- A ring, turned by wet or gloved hands, that locks a tool under a robot wrist.
- Datum: underside of the fixed plate above, on the axis.
- It turns on a 31.94 mm spigot. A wave spring (32.5 × 38 mm, 1.2 mm high at 160 N) pushes it up from a retaining ring 5.7 mm below the datum.
- The tool comes from below: a 40.4 mm nose with three 3 mm radial pins at 0, 105 and 225 degrees, tips at radius 22.7. Locked, the pins' undersides lie 13.9 mm down, and the tool's 50 mm shoulder 17 mm down.
- A 2.5 mm latch pin hangs 2.5 mm below the datum, at radius 21.2 and 57.5 degrees. Pressed in to 18.6, it must free the ring for a 40 degree turn and stop it at both ends.
- Turning must draw the tool home.
- Room: 40 mm radius. Rinsed daily, light; 300 a year.

The pins slide under 160 N at each change, so the ring needs a hard face at low mass: aluminium, turned and milled, then hard anodised. The bore is 32.2 mm, which leaves room for the coating.

Three notches let the pins through a 2.8 mm lip into a 3.7 mm groove. From each notch the lip rises 0.9 mm over 22 degrees. That lifts the tool and pulls the ring down off the plate, so the spring does the clamping. The rest of the turn is level, and the load cannot drive the ring back.

A 4.2 mm roof above the groove takes the spring. In its top, an arc track at radius 18.7 gives the latch pin its 40 degrees and both stops. A 2.7 mm notch leads outward from the track: there the pin locks the ring, and water drains.

Turning takes about 1.4 N m with the ring greased, so three lugs reach out to 33.5 mm. On two of them that is some 23 N each.

The part in build123d (millimetres):

```python
"""Lock ring. Origin on the axis, on top of the lugs: 5.5 mm below the brief's datum when locked; z up.

Drawn as it stands open; locking turns it 40 degrees clockwise, seen from above.
"""

import math
from build123d import *

EDGE = 0.4  # broken edges and small lead-ins
GROOVE_DEPTH = 1.2
SPIGOT_D = 32
LATCH_ANGLE = 97.5  # of the latch notch: the pin's 57.5 degrees and the turn of 40
LATCH_SLOT_W = 2.7
RING_D, RING_H = 50, 11.2
NECK_D, NECK_H = 45, 5.2
LUGS, LUG_W, LUG_R, LUG_TIP_FILLET, LUG_ROOT_FILLET = 3, 8.6, 33.5, 3, 2.2
RING_ROOF, RING_RUN = 4.2, 0.2  # the play on the spigot leaves room for both anodised layers
RING_BORE, RING_GROOVE_D, RING_GROOVE_W, RING_LIP = 41, 46.6, 3.7, 2.8
LOCK_TURN = 40
NOTCH_ANGLES, NOTCH_W, NOTCH_R = [0, 105, 225], 4.4, 23.6  # no two steps alike: the tool enters one way only
RAMP_DROP, RAMP_TURN, RAMP_R, RAMP_REACH = 0.9, 22, 5, 23.2  # from each notch the lip rises and draws the tool home
TRACK_R, TRACK_W, TRACK_DEPTH = 18.7, 3.1, 2.8  # the latch pin's track
TRACK_SHORT = math.degrees((TRACK_W - LATCH_SLOT_W) / 2 / TRACK_R)
TRACK = (LATCH_ANGLE - LOCK_TURN + TRACK_SHORT, LATCH_ANGLE - TRACK_SHORT)


def polar(r, angle, z=0):
    return Vector(r * math.cos(math.radians(angle)), r * math.sin(math.radians(angle)), z)


def turned(*points):
    """The half section through (radius, z) points, to revolve about z."""
    with BuildSketch(Plane.XZ) as section:
        with BuildLine():
            Polyline(*points, close=True)
        make_face()
    return section.sketch


def groove(r, z_from, z_to, depth=GROOVE_DEPTH):
    return [(r, z_from), (r - depth, z_from), (r - depth, z_to), (r, z_to)]


def ring_outline():
    with BuildSketch() as outline:
        Circle(RING_D / 2)
        with PolarLocations(0, LUGS):
            Rectangle(LUG_R, LUG_W, align=(Align.MIN, Align.CENTER))
        fillet([v for v in outline.vertices() if math.hypot(v.X, v.Y) > LUG_R], LUG_TIP_FILLET)
        fillet([v for v in outline.vertices() if math.hypot(v.X, v.Y) < RING_D / 2 + 0.01], LUG_ROOT_FILLET)
    return outline.sketch


def ramp_ends():
    """Where a ramp's round begins and ends, for the notch on the x axis."""
    lip = RING_LIP - RING_H
    return polar(RAMP_REACH - RAMP_R, 0, lip - RAMP_DROP), polar(RAMP_REACH - RAMP_R, RAMP_TURN, lip)


def ramp():
    """The room over one ramp: a flat round that rises as it moves along the lip."""
    start, end = ramp_ends()
    run = Vector(end.X - start.X, end.Y - start.Y)
    slope, along = RAMP_DROP / run.length, run.normalized()
    rising = along + Vector(0, 0, slope)
    with BuildPart() as room:
        with BuildSketch(Plane(start - rising * (RAMP_R + 1), x_dir=Vector(0, 0, 1).cross(along), z_dir=along)):
            Ellipse(RAMP_R + 0.01, RAMP_R * slope)
            Rectangle(2 * RAMP_R + 0.02, 2 * RING_GROOVE_W, align=(Align.CENTER, Align.MIN))
        extrude(amount=rising.length * (run.length + 2 * RAMP_R + 2), dir=rising)
        with BuildSketch(Plane.XY.offset(start.Z)):
            SlotCenterPoint((start.X + run.X / 2, start.Y + run.Y / 2), (end.X, end.Y), 2 * RAMP_R)
        extrude(amount=RAMP_DROP + 1, mode=Mode.INTERSECT)
    return room.part


journal, bore, lip, roof = (SPIGOT_D + RING_RUN) / 2, RING_BORE / 2, RING_LIP - RING_H, NECK_H - RING_ROOF
over_ramp = ramp()
with BuildPart() as ring:
    extrude(ring_outline(), -RING_H)
    chamfer(ring.edges().group_by(Axis.Z)[0] + ring.edges().group_by(Axis.Z)[-1], EDGE)
    revolve(turned((0, 0), (NECK_D / 2, 0), (NECK_D / 2, NECK_H - EDGE), (NECK_D / 2 - EDGE, NECK_H), (0, NECK_H)), Axis.Z)
    revolve(turned(
        (0, NECK_H), (journal + EDGE, NECK_H), (journal, NECK_H - EDGE), (journal, roof), (bore, roof),
        *groove(bore, lip + RING_GROOVE_W, lip, bore - RING_GROOVE_D / 2),
        (bore, EDGE - RING_H), (bore + EDGE, -RING_H), (0, -RING_H)), Axis.Z, mode=Mode.SUBTRACT)
    with BuildSketch(Plane.XY.offset(-RING_H)):  # the pins come in through these notches
        with Locations(*[Rot(0, 0, a) * Pos(NOTCH_R - NOTCH_W, 0) for a in NOTCH_ANGLES]):
            SlotOverall(2 * NOTCH_W, NOTCH_W)
    extrude(amount=RING_LIP + RING_GROOVE_W, mode=Mode.SUBTRACT)
    with Locations(*[Rot(0, 0, a) for a in NOTCH_ANGLES]):
        add(over_ramp, mode=Mode.SUBTRACT)
    with BuildSketch(Plane.XY.offset(NECK_H)):  # the latch pin's track, and its notch, which also drains it
        SlotArc(Edge.make_circle(TRACK_R, start_angle=TRACK[0], end_angle=TRACK[1]), TRACK_W)
        with Locations(Rot(0, 0, LATCH_ANGLE) * Pos(TRACK_R, 0)):
            Rectangle(NECK_D / 2, LATCH_SLOT_W, align=(Align.MIN, Align.CENTER))
    extrude(amount=-TRACK_DEPTH, mode=Mode.SUBTRACT)

result = ring.part
```
